This piece joins a robot's platform to the running gear on its right side. Datum: the drive shaft's axis at the outer face; x forward, z up.

- Gearmotor on the inner face: boss 7 mm across, two M3 threads at z = ±8.5.
- M4 wheel axles at x = 53 and 107, z = -1.
- M4 idler axle at x = 162, z = -0.7, adjustable by 5 mm along x and clamped by 12 mm washers.
- Platform underside at z = 37.8, with M3 screws at x = 9, 39, 99 and 129, 12 mm inboard of the outer face. Its free holes at x = 16, 31.5, 106.5 and 122, 15 mm inboard, must stay usable.

Keep above z = -18 and between x = -28 and 190. A knock puts 40 N upward on one wheel, 36 mm outboard. Dry indoor use. Each year takes 3,000, and as many of the opposite hand.

One sheet can hold the motor and axles and fold over to meet the platform. I laser cut it from 1.9 mm aluminium 5052-H32, fold two tabs and powder coat it. Folding the same blank the other way gives the opposite hand.

The tabs are 46 mm wide and reach 20 mm inboard, with a 1.9 mm inside bend radius. The knock acts 48 mm from the platform screws: 40 x 48 = 1,920 N·mm. If one tab took it all, its 39.2 mm of metal beside the screw holes would see 1,920 / 23.6 = 81 MPa, about half of yield.

The motor boss has a 7.5 mm hole and the axles 4.5 mm ones. The idler's slot has 5 mm between its end centres, and a lower nose carries the plate round it. Tab holes of 3.8 mm keep the platform's free holes open. The lower edge is at z = -13.3.

The part in CadQuery (millimetres):

```python
"""Right side plate. Outer face on y = 0, tabs toward +y. z = 0 is the floor, so the drive shaft's axis is at x = 0, z = 30.3."""

import math
import cadquery as cq

PLATE_Y = 74  # outer faces of the side plates
ROAD_X = (53, 107)  # road wheels, from the sprocket
SPROCKET_RISE = 1  # above the road wheels' axis: its tread stands 2 mm off the floor, which spares the gearbox shaft the chassis's weight
PITCH = 8
KNUCKLE_R = 1.5  # also the shoe's thickness
BAR_H = 2.8
WHEEL_D = 50
SHEET, BEND_R = 1.9, 1.9  # the stock sheet nearest to 2 mm
DECK_TOP = 70
DECK_X = 69
DECK_SCREWS_X = (-60, -30, 30, 60)
DECK_SCREW_Y = 62
M3_HOLE, AXLE_HOLE = 3.4, 4.5  # ISO 273 medium, which leaves room for the coat
OVER_TAB_HOLES, TAB_HOLE_D = ((37.5, 59), (53, 59)), 3.8  # the tabs are pierced under these, a little wider
PLATE_X, PLATE_BOTTOM = (-22, 165), 17
PLATE_TOP_R, PLATE_BOTTOM_R = 5, 15
NOSE_END, NOSE_TOP, NOSE_R = 176, 42, 10  # the plate runs on round the idler's slot
IDLER_SLOT_X, IDLER_TRAVEL = 162, 5  # a little more than one link's worth
TAB_X, TAB_W, TAB_END_Y, TAB_R = 46, 46, 54, 3
BOSS_HOLE = 7.5
MOTOR_HOLES = 17
WHEEL_Z = BAR_H + KNUCKLE_R + WHEEL_D / 2
SPROCKET_Z = WHEEL_Z + SPROCKET_RISE
WRAP_R = math.hypot(WHEEL_D / 2 + KNUCKLE_R, PITCH / 2)  # the pins' circle round the idler
IDLER_Z = BAR_H + WRAP_R
TAB_TOP = DECK_TOP - SHEET
PLATE_TOP = TAB_TOP - SHEET - BEND_R
TAB_HOLES = [(DECK_X + s * x, y) for x, y in OVER_TAB_HOLES for s in (-1, 1)]


def upright():
    """The upright part of a side plate, x from the drive shaft's axis and z from the floor."""
    rear, front = PLATE_X
    corners = [(rear, PLATE_BOTTOM, PLATE_BOTTOM_R), (NOSE_END, PLATE_BOTTOM, NOSE_R), (NOSE_END, NOSE_TOP, NOSE_R / 2),
               (front, NOSE_TOP, NOSE_R / 2), (front, PLATE_TOP, PLATE_TOP_R), (rear, PLATE_TOP, PLATE_TOP_R)]
    body = cq.Workplane("XZ").polyline([c[:2] for c in corners]).close().extrude(-SHEET)
    for x, z, radius in corners:
        body = body.edges(cq.selectors.NearestToPointSelector((x, SHEET / 2, z))).fillet(radius)
    return (
        body.copyWorkplane(cq.Workplane("XZ"))
        .pushPoints([(0, SPROCKET_Z)]).hole(BOSS_HOLE, SHEET)
        .pushPoints([(0, SPROCKET_Z + s * MOTOR_HOLES / 2) for s in (-1, 1)]).hole(M3_HOLE, SHEET)
        .pushPoints([(x, WHEEL_Z) for x in ROAD_X]).hole(AXLE_HOLE, SHEET)
        .pushPoints([(IDLER_SLOT_X, IDLER_Z)]).slot2D(IDLER_TRAVEL + AXLE_HOLE, AXLE_HOLE).cutBlind(-SHEET)
    )


reach = PLATE_Y - TAB_END_Y
bend_y = SHEET + BEND_R
outer_mid = (SHEET + BEND_R) * math.sqrt(0.5)
inner_mid = BEND_R * math.sqrt(0.5)

plate = upright()
for x in (DECK_X - TAB_X, DECK_X + TAB_X):
    tab = (
        cq.Workplane("YZ").workplane(offset=x)
        .moveTo(0, PLATE_TOP)
        .threePointArc((bend_y - outer_mid, PLATE_TOP + outer_mid), (bend_y, TAB_TOP))
        .lineTo(reach, TAB_TOP)
        .lineTo(reach, TAB_TOP - SHEET)
        .lineTo(bend_y, TAB_TOP - SHEET)
        .threePointArc((bend_y - inner_mid, PLATE_TOP + inner_mid), (SHEET, PLATE_TOP))
        .close()
        .extrude(TAB_W / 2, both=True)
        .edges("|Z and >Y").fillet(TAB_R)
    )
    plate = plate.union(tab)

result = (
    plate.copyWorkplane(cq.Workplane("XY", origin=(0, 0, TAB_TOP)))
    .pushPoints([(DECK_X + x, PLATE_Y - DECK_SCREW_Y) for x in DECK_SCREWS_X]).hole(M3_HOLE, SHEET)
    .pushPoints([(x, PLATE_Y - y) for x, y in TAB_HOLES]).hole(TAB_HOLE_D, SHEET)
)
```
